- Guides the sliding rod of a track tensioner and takes the thrust of its recoil spring.
- Datum: the idler's axis in the track's middle plane; x outboard, y rearward, z up, in mm. The rod lies along y through 0/0.
- Carrier: a 5 mm steel side plate, its outer face at x −100.
- Front bush for the 20 rod: 23 outside, 7 long, its flange from y 105 to 106.5. The idler's fork comes back as far as y 105.
- Rear bush for the 16 rod end: 18 outside, 5 long.
- Spring: 41 outside, from y 195 to 325. A stop sleeve, 24 outside, bears from behind at y 331.
- Two M20 nuts at y 164 to 192 must be reached with a spanner from above.
- The track's horns pass at z 57.
- Load: 3,350 N rearward from the spring, with the idler pushed fully in.
- Mud and spray. 20 a year.

The spring pushes 100 mm away from the plate that carries the bracket. A single 6 mm wall, 50 mm high, would see 3,350 × 100 / 300 = 1,117 MPa. So the two bush walls hang from a roof folded in one piece with them. The roof takes the thrust in its own plane, where it is over 100 mm deep near the side plate.

I use 6 mm S355 in a cold-forming grade, laser cut, folded twice and welded to the side plate. The rear wall fills y 325 to 331, between spring and stop sleeve. The front wall ends at y 106.5, under the bush's flange.

Between y 149 and 225 the roof is cut back to a 22 mm strip along the plate. That opens the nuts to a spanner and leaves a tapered gusset at each wall. The roof's top is at z 34, 23 mm under the horns.

Welding can tilt the walls, so the 23 and 18 mm bush seats are reamed in line afterwards. Two 22 mm holes go through the front wall.

The part in build123d (millimetres):

```python
"""Left spring bracket. Its roof is cut back to two gussets, which leaves the nuts open to a spanner."""

import math
from build123d import *

def tan(degrees):
    return math.tan(math.radians(degrees))


SKIN = 2
TUB_X = 208
TUB_OUT = TUB_X + SKIN
PLATE_T = 5  # the side plates
PLATE_OUT = TUB_OUT + PLATE_T
TRACK_X = 315
ABUT_FRONT, ABUT_REAR, ABUT_T, ABUT_TOP, ABUT_DROP, ABUT_OUT = 112.5, 325, 6, 28, 22, 24
FRONT_BUSH, REAR_BUSH = (20, 23, 7, 30, 1.5), (16, 18, 5, 24, 1)


def circles(points, d, on=Plane.XY):
    with BuildSketch(on) as sketch:
        with Locations(*[p[:2] for p in points]):
            Circle(d / 2)
    return sketch.sketch


def sides(loop):
    return list(zip(loop, loop[1:] + loop[:1]))


def folded(t, out, *panels):
    """Sheet t thick through flat panels (corners in space), bent at an inside radius of t along the edges that they share.
    The metal lies on the side "out" of the first panel."""
    loops = [[Vector(p) for p in panel] for panel in panels]
    normal = lambda loop: sum((a.cross(b) for a, b in sides(loop)), Vector()).normalized()

    def cut_back(loop, spot, way):
        kept = []
        for a, b in sides(loop):
            over_a, over_b = (a - spot).dot(way), (b - spot).dot(way)
            kept += [a] * (over_a < 0) + ([a + (b - a) * (over_a / (over_a - over_b))] if over_a * over_b < 0 else [])
        return kept

    if normal(loops[0]).dot(Vector(out)) < 0:
        loops[0].reverse()
    flats, bends = [list(loops[0])], []
    for k, loop in enumerate(loops[1:], 1):
        j, a, b = next((j, a, b) for j in range(k) for a, b in sides(loops[j]) if a in loop and b in loop)
        if (a, b) in sides(loop):
            loop.reverse()
        along, before, after = (b - a).normalized(), normal(loops[j]), normal(loop)
        angle = math.degrees(math.atan2(before.cross(after).dot(along), before.dot(after)))
        radius = t if angle > 0 else -2 * t
        setback = radius * tan(angle / 2)
        flats.append(loop)
        spans = []
        for i, way in ((j, along.cross(before)), (k, after.cross(along))):
            flats[i] = cut_back(flats[i], a - way * setback, way)
            spans.append([(p - a).dot(along) for p in flats[i] if abs((p - a).dot(way) + setback) < 1e-6])
        root = a - along.cross(before) * setback
        p, q = root + along * max(map(min, spans)), root + along * min(map(max, spans))
        edge = Face(Wire.make_polygon([p, q, q + before * t, p + before * t]))
        bends.append(Solid.revolve(edge, abs(angle), Axis(root - before * radius, along * angle)))
    with BuildPart() as sheet:
        add(bends)
        for flat in flats:
            extrude(Face(Wire.make_polygon(flat)), t, normal(flat))
    return sheet.part


THROUGH = dict(amount=15, both=True, mode=Mode.SUBTRACT)  # a cut through one plate

root = PLATE_OUT - TRACK_X
wall = [(root, ABUT_TOP), (ABUT_OUT, ABUT_TOP), (ABUT_OUT, 10 - ABUT_DROP), (ABUT_OUT - 10, -ABUT_DROP), (root, -ABUT_DROP)]
roof = [(root, ABUT_FRONT), (ABUT_OUT, ABUT_FRONT), (ABUT_OUT, ABUT_FRONT + 16), (root + 22, ABUT_FRONT + 36), (root + 22, ABUT_REAR - 100), (ABUT_OUT, ABUT_REAR - 20), (ABUT_OUT, ABUT_REAR), (root, ABUT_REAR)]
with BuildPart() as bracket:
    add(folded(ABUT_T, (0, 0, 1), [(x, y, ABUT_TOP) for x, y in roof], *[[(x, y, z) for x, z in wall] for y in (ABUT_FRONT, ABUT_REAR)]))
    for y, bush in ((ABUT_FRONT, FRONT_BUSH), (ABUT_REAR, REAR_BUSH)):
        extrude(circles([(0, 0)], bush[1], Plane.XZ.offset(-y)), **THROUGH)
    extrude(circles([(-38, -2), (-70, -2)], 22, Plane.XZ.offset(-ABUT_FRONT)), **THROUGH)

result = bracket.part
```
